On each side of a crusher's lower casing, one bracket steadies the 12 mm side wall on the flange that it stands on, while the casing above, with a hopper holding 250 kg of stone, is shaken by the crushing. Taking the foot of the wall's outer face as datum, the lower flange reaches 200 mm outward, and a second flange, 60 mm wide, starts 125 mm up. The bracket stands outdoors in wet dust, and 120 are wanted each year.

The wall tends to rock sideways about its foot, so the bracket needs a long base and the full height. I make it from 12 mm S235, the same as the wall, cut flat and welded to wall and lower flange.

It is 125 mm high and fills the space under the upper flange. The base runs 190 mm out, 10 mm short of the flange's edge, so the weld can turn round its end. The top is 56 mm wide and stays just inside the upper flange. A straight slope joins the two, because the outer upper corner would add weight and little stiffness. The slope ends in an 8 mm upright nose, since a knife edge would burn away under the torch.

CAD program (CadQuery, mm):

```python
"""Side gusset, drawn lying flat: from the foot of the wall's outer face, X runs up the wall and Y outward along the lower flange."""

import cadquery as cq

PLATE = 12
FLANGE = 15
SKID_Y = 600
DECK = 350
SEAT = DECK + FLANGE
HALF, LIP = 400, 60
AXIS_Z = SEAT + 140
SNIPE = 8

base = SKID_Y - HALF - 10
top = LIP - 4

height = AXIS_Z - FLANGE - SEAT

result = (
    cq.Workplane("XY")
    .polyline([(0, 0), (height, 0), (height, top), (SNIPE, base), (0, base)])
    .close()
    .extrude(PLATE)
)
```
